- Guides and seals the chromed 15.875 mm rod of an air cylinder at up to 500 mm/s and 1.72 MPa. The machine carries most of the side load.
- Zero is the cylinder's front face; depth runs inward.
- In front: a plain round mounting pilot, 28.6 mm diameter and 15.9 mm long, fixed by the interchange standard.
- In the head: 1-20 UNEF thread to 11.5 mm deep, then a 22.23 mm bore from 14.5 mm. An air port opens at 18.7 mm.
- Seals to house: a U-cup 5/8 × 7/8 × 1/8 in, a wiper 5/8 × 13/16 in, and an O-ring of 1.78 mm cord against the head.
- It must unscrew with the rod in place; the rod end is bare during this work.
- Dust and oil mist outside.
- One per cylinder, 1,000 a year.

Cast iron runs well against greased chrome, so bearing and gland can be one turned piece. Bore, spigot, thread and shoulder come from one chucking, which keeps the rod square to the head.

A 22.17 mm spigot centres the bushing, so the thread only has to hold it. The thread stops at 9.5 mm, before the O-ring groove at 14.7 to 17.2 mm, and the groove ends before the port.

Wiper and rod seal sit in the nose. That leaves 21 mm of plain 15.9 mm bore behind them, where grease stays in.

The pilot's outside must stay plain, so the drive is a 3/4 in hexagon socket broached 3.2 mm into its face. A hollow key passes over the rod. The wall at the socket's corners is 3.2 mm, and a slightly deeper round relief gives the broach chip room.

The model, in FreeCAD:

```python
"""Rod bushing. The nose's shoulder bears on the head at z = 0."""

import math
import FreeCAD as App
import Part
from FreeCAD import Vector

IN = 25.4
BUSH_THREAD_D = 1 * IN  # 1-20 UNEF
EDGE = 0.4  # edge break
HEAD_BORE = 7 / 8 * IN  # bushing seat and air way round the rod
NOSE_D, NOSE_L, NOSE_CHAMFER = 1.125 * IN, 5 / 8 * IN, 0.6  # NFPA pilot
BUSH_BORE = 15.9
BUSH_SPIGOT_D, BUSH_SPIGOT_L = HEAD_BORE - 0.06, 0.75 * IN
BUSH_THREAD_END = 9.5  # ends before the O-ring and the port
BUSH_RELIEF_D, BUSH_RELIEF_W = 23.6, 2
THREAD_CHAMFER = 0.9
BUSH_GROOVE_D, BUSH_GROOVE_AT, BUSH_GROOVE_W = 19.5, 14.7, 2.5  # AS568-018
NOSE_KEY, NOSE_SOCKET = 0.75 * IN + 0.1, 3.2  # in the nose's face, for a 3/4 in hex bit, or a hollow one over the rod
NOSE_PILOT_D, NOSE_PILOT_DEPTH = 19.3, 3.7  # chip room under the socket
WIPER_MOUTH_D, WIPER_LIP = 18.6, 1.5
WIPER_GROOVE_D, WIPER_GROOVE_AT, WIPER_GROOVE_W = 13 / 16 * IN, NOSE_SOCKET + WIPER_LIP, 3.15  # from the nose's face
ROD_SEAL_GROOVE_D, ROD_SEAL_GROOVE_AT = 7 / 8 * IN, 9.4
CUP_GROOVE_W = 3.7


def half_section(*points):
    """A face through (diameter, z) points, to revolve about Z."""
    corners = [Vector(d / 2, 0, z) for d, z in points]
    return Part.Face(Part.makePolygon(corners + corners[:1]))


wiper_z = WIPER_GROOVE_AT - NOSE_L
rod_seal_z = ROD_SEAL_GROOVE_AT - NOSE_L

section = half_section(
    # nose
    (NOSE_PILOT_D + 2 * EDGE, -NOSE_L),
    (NOSE_D - 2 * NOSE_CHAMFER, -NOSE_L),
    (NOSE_D, -NOSE_L + NOSE_CHAMFER),
    (NOSE_D, 0),
    # relief and thread
    (BUSH_RELIEF_D, 0),
    (BUSH_RELIEF_D, BUSH_RELIEF_W),
    (BUSH_THREAD_D, BUSH_RELIEF_W),
    (BUSH_THREAD_D, BUSH_THREAD_END - THREAD_CHAMFER),
    (BUSH_THREAD_D - 2 * THREAD_CHAMFER, BUSH_THREAD_END),
    # spigot and its O-ring groove
    (BUSH_SPIGOT_D, BUSH_THREAD_END),
    (BUSH_SPIGOT_D, BUSH_GROOVE_AT),
    (BUSH_GROOVE_D, BUSH_GROOVE_AT),
    (BUSH_GROOVE_D, BUSH_GROOVE_AT + BUSH_GROOVE_W),
    (BUSH_SPIGOT_D, BUSH_GROOVE_AT + BUSH_GROOVE_W),
    (BUSH_SPIGOT_D, BUSH_SPIGOT_L - EDGE),
    (BUSH_SPIGOT_D - 2 * EDGE, BUSH_SPIGOT_L),
    # bore, down to the rod seal groove
    (BUSH_BORE + 2 * EDGE, BUSH_SPIGOT_L),
    (BUSH_BORE, BUSH_SPIGOT_L - EDGE),
    (BUSH_BORE, rod_seal_z + CUP_GROOVE_W),
    (ROD_SEAL_GROOVE_D, rod_seal_z + CUP_GROOVE_W),
    (ROD_SEAL_GROOVE_D, rod_seal_z),
    (BUSH_BORE, rod_seal_z),
    # wiper groove and mouth
    (BUSH_BORE, wiper_z + WIPER_GROOVE_W),
    (WIPER_GROOVE_D, wiper_z + WIPER_GROOVE_W),
    (WIPER_GROOVE_D, wiper_z),
    (WIPER_MOUTH_D, wiper_z),
    # chip room
    (WIPER_MOUTH_D, -NOSE_L + NOSE_PILOT_DEPTH),
    (NOSE_PILOT_D, -NOSE_L + NOSE_PILOT_DEPTH),
    (NOSE_PILOT_D, -NOSE_L + EDGE),
)
bush = section.revolve(Vector(0, 0, 0), Vector(0, 0, 1), 360)

# hex socket, NOSE_KEY across flats, with a corner on +x
corner_r = NOSE_KEY / 2 / math.cos(math.pi / 6)
corners = [
    Vector(corner_r * math.cos(i * math.pi / 3), corner_r * math.sin(i * math.pi / 3), -NOSE_L)
    for i in range(6)
]
socket = Part.Face(Part.makePolygon(corners + corners[:1])).extrude(Vector(0, 0, NOSE_SOCKET))

result = bush.cut(socket)
Part.show(result)
```
